Colour lamps on a robot car sit on toy construction bricks, so that pupils can move them by hand. Design the outline and holes of the lamp's circuit board. Datum: the centre of the stud that holds it, y away from the stud.

- The stud is hollow plastic, 4.85 mm across and 1.8 mm high. The next stud is 8 mm to one side and should stay free.
- A deck surface lies 3.9 mm below the stud's centre, at y −3.9.
- The board must hold by this one stud, and go on and off with finger force, about 25 N.
- It carries one LED and two three-pin headers, for a lead in and a lead out. The pins are 0.64 mm square at 2.54 mm pitch.
- Three a car: 1,500 a year. Dry rooms.

A round hole tight enough to grip would touch the stud all round, and the usual spread in hole size would make it either loose or too stiff. I use a rounded triangle with three flats on a 4.75 mm circle. The hollow stud gives by 0.05 mm at each of three lines, and I expect about 25 N to move it; this needs a trial fit. The flats lessen the effect of the spread but don't remove it. A routed hole commonly varies by ±0.1 mm across, which would put the force anywhere from nothing to about 50 N. Order the 4.75 mm circle to ±0.05 mm, and try each hole with two pins: 4.70 mm must enter and 4.80 mm must not. That keeps the force between about 12 and 38 N.

The hole sits in an ear of 3.7 mm radius. That clears the deck by 0.2 mm and leaves at least 1 mm of board round the hole. Above the ear the board widens to 16 mm, from y 4 to 20, so the next stud stays free.

The headers stand at x ±6.35 with 1 mm holes, one on each side of the LED's place at y 12.7. The material is 1.6 mm FR4, thinner than the stud is high, so the grip uses the board's full thickness.

CAD program (CadQuery, mm):

```python
"""Lamp board. The origin is the hole that grips a brick's stud."""

import math

import cadquery as cq

PITCH = 2.54
PCB_T = 1.6
DECK_CORNER = 1
STUD_D = 4.85
LAMP_W, LAMP_FROM, LAMP_TO, LAMP_EAR_R, LAMP_LED_Y, LAMP_HEADER_X = 16, 4, 20, 3.7, 12.7, 2.5 * PITCH
GRIP_D, GRIP_CORNER = STUD_D - 0.1, 2.1
PIN_HOLE = 1

outline = (
    cq.Workplane("XY")
    .moveTo(-LAMP_EAR_R, 0)
    .threePointArc((0, -LAMP_EAR_R), (LAMP_EAR_R, 0))
    .lineTo(LAMP_EAR_R, LAMP_FROM)
    .lineTo(LAMP_W / 2, LAMP_FROM)
    .lineTo(LAMP_W / 2, LAMP_TO)
    .lineTo(-LAMP_W / 2, LAMP_TO)
    .lineTo(-LAMP_W / 2, LAMP_FROM)
    .lineTo(-LAMP_EAR_R, LAMP_FROM)
    .close()
    .extrude(PCB_T)
    .edges("|Z")
    .edges(
        cq.selectors.BoxSelector(
            (-LAMP_EAR_R - 0.1, LAMP_FROM - 0.1, 0),
            (LAMP_EAR_R + 0.1, LAMP_FROM + 0.1, PCB_T),
        )
    )
    .fillet(DECK_CORNER)
)

grip_x = GRIP_D * math.sqrt(3) / 2
grip = (
    cq.Workplane("XY")
    .polyline([(0, GRIP_D), (-grip_x, -GRIP_D / 2), (grip_x, -GRIP_D / 2)])
    .close()
    .extrude(PCB_T)
    .edges("|Z")
    .fillet(GRIP_CORNER)
)

board = (
    outline.cut(grip)
    .faces(">Z")
    .workplane(origin=(0, LAMP_LED_Y, PCB_T))
    .rarray(2 * LAMP_HEADER_X, PITCH, 2, 3)
    .hole(PIN_HOLE)
)

result = board
```
